- Protects a control board inside an ankle exerciser from drips and from loose leads; 2,000 a year.
- Datum: the housing floor below the board's centre, x along the board, y across.
- Board: 80 × 50 mm, its top 8.1 mm above the floor. Leads loop up behind it, from x = 47 to 57, as high as 37 mm.
- Two 5 mm cords arrive along the floor from the −y side at x = 47 and 57. Four 1.8 mm wires, two from the supply and two from the stop button, arrive from the +x end at y = 13. All are centred 3.7 mm above the floor.
- A buzzer at x = −22 must be heard.
- M4 threads in the floor at (−52, 0) and (75, −14).
- Room: x from −61 to 87, y from −33 to 30.9, and 69 mm high, or 44 mm beyond x = 72.
- The housing is used level, or with its +x end raised by up to 60°.
- Once the calf trough above it is swung up and the drive guard is out, it must lift straight off for service, with the leads left in place.

Drips come from above, so the cover is a hood with a shut roof, and every opening is in its sides. It is moulded in ABS with 2 mm walls.

That serves while the housing is level. Raised to 60°, the +x end wall faces up, and drips that land on it run down to the wires' notch. Through an open notch they would follow the wires to the board. So a slit rubber plug fills this notch and grips each of the four wires. It stays on the wires when the hood lifts off.

The notch is 9 mm wide and 8.2 mm high to suit the plug. The wires pass through it two above two, 3 mm from centre to centre, with at least 1.2 mm of rubber round each. A 6 mm notch like the cords' would leave less than 0.5 mm, which tears easily. The plug is asked of the wiring's designer: EPDM, with a 2 mm groove over its top and sides for the hood's wall, and a slit from each hole to the nearer side. In the groove it is 0.3 mm wider and higher than the notch, so the hood squeezes the slits shut.

The body is 113 × 58 mm at the floor and 40 mm high. That leaves 38 mm inside for the looped leads and over 1 mm beside the board. It extends 28 mm past the board at the end where the cords rise.

Three notches let the leads in. At the cords' height, the two for the cords are 6 mm wide, and the one for the wires and their plug is 9 mm. They are open at the floor, so the hood lifts off over them. Five 3 mm slits beside the buzzer let the sound out, and they too run down to the floor. With 3° of draft on the walls and notches and 1° on the slits, the mould opens straight and needs no slides.

Two ears with 4.5 mm holes take the screws, and their roots are rounded where they meet the body.

CAD program (CadQuery, mm):

```python
"""Board cover. A hood against drips; the leads go in through three notches at the floor. It lifts off once the trough is up and the drive guard is out.

x and y run from the ankle axis and the machine's middle, so the brief's datum lies at BOARD_AT; the floor is z = 0.
"""

import cadquery as cq
from math import asin, atan2, cos, hypot, radians, sin, tan

M4_CLEAR = 4.5
BAY_Y = 49  # middle of board and cover, on the far side
BOARD_AT = (156, BAY_Y)
COVER_T, COVER_FRONT, COVER_REAR, COVER_W, COVER_H, COVER_CORNER, COVER_EDGE, COVER_DRAFT = 2, 111, 224, 58, 40, 7, 4, 3
COVER_EAR_R, COVER_NOTCH, PLUG_NOTCH = 6.5, 6, 9  # the last is filled by a slit rubber plug round the four wires
SOUND_X, SOUND_SLITS, SOUND_PITCH, SOUND_W, SOUND_H, SOUND_DRAFT = 134, 5, 6, 3, 18, 1  # beside the buzzer, where the trough roofs them
COVER_SCREWS = [(COVER_FRONT - 7, BAY_Y), (COVER_REAR + 7, BAY_Y - 14)]
CLIP_T = 1.2
CORD_D = 5
CORD_Z = CLIP_T + CORD_D / 2  # the middle of a clipped cord, above the floor
CORD_NOTCHES, WIRES_Y = {"handset": 203, "actuator": 213}, 62  # where the leads go into the cover


def cover_body(wall=0):
    """The board cover's outside, or its room inside a wall; the housing's floor is z = 0."""
    profile = (
        cq.Sketch()
        .rect(COVER_REAR - COVER_FRONT - 2 * wall, COVER_W - 2 * wall)
        .vertices()
        .fillet(COVER_CORNER - wall)
    )
    return (
        cq.Workplane("XY", origin=((COVER_FRONT + COVER_REAR) / 2, BAY_Y, 0))
        .placeSketch(profile)
        .extrude(COVER_H - wall, taper=COVER_DRAFT)
        .faces(">Z")
        .edges()
        .fillet(COVER_EDGE - wall)
    )


def cover_outside():
    outside = cover_body()
    for x, y in COVER_SCREWS:
        ear = (
            cq.Workplane("XY")
            .center((x + BOARD_AT[0]) / 2, y)
            .slot2D(abs(x - BOARD_AT[0]) + 2 * COVER_EAR_R, 2 * COVER_EAR_R)
            .extrude(COVER_T)
        )
        outside = outside.union(ear)
    roots = outside.edges("|Y").filter(lambda e: abs(e.Center().z - COVER_T) < 1e-3)
    return roots.fillet(COVER_T / 2)


def cover_notches(wall, middles, width, height, draft):
    """Open at the floor, and round about a centre at that height."""
    r = width / 2
    foot = r + height * tan(radians(draft))
    lean = atan2(foot, height) - asin(r / hypot(foot, height))
    side, top = r * cos(lean), height + r * sin(lean)  # where the flank runs into the arc
    for x in middles:
        wall = (
            wall.moveTo(x - foot, 0)
            .lineTo(x + foot, 0)
            .lineTo(x + side, top)
            .threePointArc((x, height + r), (x - side, top))
            .close()
        )
    return wall.extrude(-2 * COVER_T)


side_wall = cq.Workplane("XZ", origin=(0, BAY_Y - COVER_W / 2, 0))
rear_wall = cq.Workplane("YZ", origin=(COVER_REAR, 0, 0))
slits = [SOUND_X + (i - (SOUND_SLITS - 1) / 2) * SOUND_PITCH for i in range(SOUND_SLITS)]

cover = (
    cover_outside()
    .cut(cover_body(COVER_T))
    .cut(cover_notches(side_wall, CORD_NOTCHES.values(), COVER_NOTCH, CORD_Z, COVER_DRAFT))
    .cut(cover_notches(side_wall, slits, SOUND_W, SOUND_H, SOUND_DRAFT))
    .cut(cover_notches(rear_wall, [WIRES_Y], PLUG_NOTCH, CORD_Z, COVER_DRAFT))
    .cut(cq.Workplane("XY").pushPoints(COVER_SCREWS).circle(M4_CLEAR / 2).extrude(COVER_T))
)

result = cover
```
